A circuit breaker's spring mechanism sits between two upright sides, 63.92 mm apart. Design the left one; 10,000 a year.

Positions are (rearward, up) from the camshaft's axis, in mm.

- Camshaft bush, 16: (0, 0)
- Shafts, 7.9: (−16, 42), (40, 20), (37, −23.5), (23, −23.5)
- Studs, 5: (10, 28), (23.8, −10.6)
- Posts, 6: (18.4, 18.4), (10, 78)
- Spring pin, 3: (35.2, 8.2)
- M4 screws: (46, −29), (20, 120)
- Closing spring's bridge: tab 14 wide, 6.35 high, underside at (23, 146); pushes up with 482 N
- Closing buffer: 12.0 square, centred on (45.7, 80); strikes rearward, 3.5 J over both sides

The moulded case takes M5 screws 15 mm outboard of the inner face: at height −12 on a seat 52 rearward, and at 137 on one 42 rearward. Beside the buffer the case is recessed to 58.5. A hexagon shaft, 14.3 across flats, already lies at (44, 42) when the mechanism is fitted from the front.

All shafts of the mechanism depend on each other's position, so I put their holes into one flat plate, blanked from 3.04 mm S355 and zinc-plated. Two feet are bent outward to the case's screws, with relief slots beside the bends.

The closing spring pushes its bridge up and, through the drive lever, the pivot and the camshaft down. The plate joins them, so this force stays in steel and doesn't load the moulded case. Above the bridge's window 8.6 mm of plate remain: 482 / (2 × 8.6 × 3.04) = 9 MPa in shear.

The buffer stands in a second window. Behind it the plate runs on as an ear, with 5.8 mm of steel to take the closing blow. The ear reaches 57.5 mm rearward and so stays 1 mm clear of the recess in the case.

The hexagon shaft is there first, so a closed hole can't be used. A throat, open to the rear, lets the plate slide over it.

CAD program (FreeCAD, mm):

```python
"""Left side plate. x = 0 is its inner face; y runs rearward and z up, with the camshaft's axis at y = -150, z = 68."""

import FreeCAD as App
import Part
from FreeCAD import Vector
from math import acos, asin, atan2, cos, degrees, dist, radians, sin


def polar(centre, radius, angle):
    return centre[0] + radius * cos(radians(angle)), centre[1] + radius * sin(radians(angle))


def heading(a, b):
    return degrees(atan2(b[1] - a[1], b[0] - a[0]))


def apex(a, from_a, b, from_b, side=1):
    """The point at the given distances from a and b, left of the line from a to b (right of it with side -1)."""
    base = dist(a, b)
    return polar(a, from_a, heading(a, b) + side * degrees(acos((from_a**2 + base**2 - from_b**2) / (2 * from_a * base))))


def about(middle, width):
    return middle - width / 2, middle + width / 2


def sided(side, span):
    return side * span[0], side * span[1]


SHEET = 3.04
THICK = 6.35
RUN = 0.1
PIN = 6
SMALL_PIN = 3
CASE_CLEAR = 5.5
PITCH = 70
CASE_Y = -98
POST_Y = -108
PLATE_OUT = PITCH / 2
PLATE_IN = PLATE_OUT - SHEET
FOOT_X, FOOT_END, BEND_R, RELIEF_R = 47, 55, 3, 1.55
FEET = ((CASE_Y, (48, 74), 56), (POST_Y, (194, 216), 205))  # face, height and screw of each foot
PILLAR_AT = (-104, 39)
PILLAR_CLEAR = 4.5
ROD_D = 7.9
BUSH_D = 16
CAM_AT = (-150, 68)
DRIVE_AT = (-166, 110)
ANVIL_T = 4.76
ANVIL_Z = (142, 168)
CUSHION_W, CUSHION_T, CUSHION_Z, FACE_T = 36, 5, (ANVIL_Z[0], 154), 2.28  # the closing buffer, and the thickness of its face plate
FACE_Y, EAR_Y, EAR_Z = -110.3, -92.5, (137, 159)  # front of the buffer's face plate; rear edge and height of the ear behind the buffer's window
ANVIL_Y = FACE_Y + FACE_T + CUSHION_T + ANVIL_T
CUSHION_SIZE = (CUSHION_W, CUSHION_Z[1] - CUSHION_Z[0])
SPRING_Y, BRIDGE_Z, BRIDGE_TAB = -127, 214, 14
OPEN_PAWL_AT = (-110, 88)
CLOSE_PAWL_AT = (-164, 41)
OPEN_SHAFT_AT, CLOSE_SHAFT_AT = (-113, 44.5), (-127, 44.5)
PAWL_R = 26
PAWL_L = 16
STUD_D = 5
HOLDING_PAWL_AT = polar(CAM_AT, PAWL_R, -24)
HOLDING_WAY = heading(HOLDING_PAWL_AT, apex(HOLDING_PAWL_AT, PAWL_L, CAM_AT, 17.8, -1))
HOLDING_ANCHOR = polar(HOLDING_PAWL_AT, 22, HOLDING_WAY - 55)
LEVER_STOP_ANGLE = 45
LEVER_STOP = polar(CAM_AT, PAWL_R, LEVER_STOP_ANGLE)
LEVER_ANCHOR = (-140, 146)
FLAG_AT = (-140, 96)
EARTH_AT = (-130, 188)


def outline(*stations):
    """A (y, z) face bounded anticlockwise by tangents: a station is a corner (u, v), or (u, v, r) for an arc about it, hollow if r is negative."""
    stations = [(s[:2], s[2] if len(s) > 2 else 0) for s in stations]
    following = stations[1:] + stations[:1]
    normals = [heading(a, b) + degrees(asin((ra - rb) / dist(a, b))) - 90 for (a, ra), (b, rb) in zip(stations, following)]
    edges = []
    for k, ((a, ra), (b, rb)) in enumerate(zip(stations, following)):
        if ra:
            wrap = (normals[k] - normals[k - 1]) % 360 - 360 * (ra < 0)
            points = [Vector(0, *polar(a, ra, normals[k - 1] + wrap * part)) for part in (0, 0.5, 1)]
            edges.append(Part.Arc(*points).toShape())
        edges.append(Part.LineSegment(Vector(0, *polar(a, ra, normals[k])), Vector(0, *polar(b, rb, normals[k]))).toShape())
    return Part.Face(Part.Wire(edges))


def sector(centre, radii, angles, z):
    """A part of a ring, level at z."""
    arcs = [Part.Arc(*[Vector(*polar(centre, radius, a), z) for a in (angles[0], sum(angles) / 2, angles[1])]).toShape()
            for radius in radii]
    lines = [Part.LineSegment(*[Vector(*polar(centre, r, angle), z) for r in radii]).toShape() for angle in angles]
    return Part.Face(Part.Wire([arcs[0], lines[0], arcs[1], lines[1]]))


def profile(face, xs):
    """Extrudes a (y, z) face between two values of x."""
    return face.translated(Vector(min(xs), 0, 0)).extrude(Vector(abs(xs[1] - xs[0]), 0, 0))


def rounds(points, d, xs):
    """Holes, or pins, along x."""
    return [Part.makeCylinder(d / 2, abs(xs[1] - xs[0]), Vector(min(xs), y, z), Vector(1, 0, 0)) for y, z in points]


def block(xs, ys, zs):
    """A box between two values of each of x, y and z."""
    return Part.makeBox(abs(xs[1] - xs[0]), abs(ys[1] - ys[0]), abs(zs[1] - zs[0]), Vector(min(xs), min(ys), min(zs)))


side = -1
holes = [([HOLDING_PAWL_AT], STUD_D), ([LEVER_STOP, LEVER_ANCHOR], PIN), ([HOLDING_ANCHOR], SMALL_PIN), ([EARTH_AT], PILLAR_CLEAR)]

xs, reach = sided(side, (0, SHEET)), BEND_R + SHEET
shape = outline((CLOSE_PAWL_AT[0], CLOSE_PAWL_AT[1], 7.5), (CASE_Y - 3.2, 36.5, 3), (CASE_Y - 3.2, 97.5, 3), (-120, 103.5, -3), (-130, 108, -4),
                (-124, 127, -10), (EAR_Y - 3, EAR_Z[0] + 3, 3), (EAR_Y - 3, EAR_Z[1] - 3, 3), (POST_Y + 2.8, EAR_Z[1] + 3, -3), (POST_Y - 3.2, 226, 3),
                (SPRING_Y - 7, 222, 7), (-150, 150), (*DRIVE_AT, 9), (-172, 85, -6), (-172, 55, -6))
plate = profile(shape, xs)
for y, zs, screw_z in FEET:
    plate = plate.cut(block(xs, (y, y - reach), zs))
    for z in (zs[0] - RELIEF_R, zs[1] + RELIEF_R):
        plate = plate.cut(profile(outline((y, z, RELIEF_R), (y - reach - 0.5, z, RELIEF_R)), xs))
    bend = sector((side * reach, y - reach), (BEND_R, reach), (90, 90 + 90 * side), zs[0]).extrude(Vector(0, 0, zs[1] - zs[0]))
    foot = block(sided(side, (reach, FOOT_END - PLATE_IN)), (y, y - SHEET), zs)
    foot = foot.cut(Part.makeCylinder(CASE_CLEAR / 2, SHEET, Vector(side * (FOOT_X - PLATE_IN), y, screw_z), Vector(0, -1, 0)))
    plate = plate.fuse(bend).fuse(foot).removeSplitter()

cuts = rounds([CAM_AT], BUSH_D, xs)
cuts.append(block(xs, about(SPRING_Y, BRIDGE_TAB), (BRIDGE_Z, BRIDGE_Z + THICK)))
cuts.append(block(xs, (FACE_Y - RUN, ANVIL_Y), about(sum(CUSHION_Z) / 2, CUSHION_SIZE[1] + RUN)))
cuts += rounds([DRIVE_AT, OPEN_PAWL_AT, OPEN_SHAFT_AT, CLOSE_SHAFT_AT], ROD_D, xs)
cuts += rounds([PILLAR_AT], PILLAR_CLEAR, xs)
cuts += rounds([FLAG_AT], STUD_D, xs)
for points, d in holes:
    cuts += rounds(points, d, xs)
for cut in cuts:
    plate = plate.cut(cut)

result = plate.removeSplitter()
Part.show(result)
```
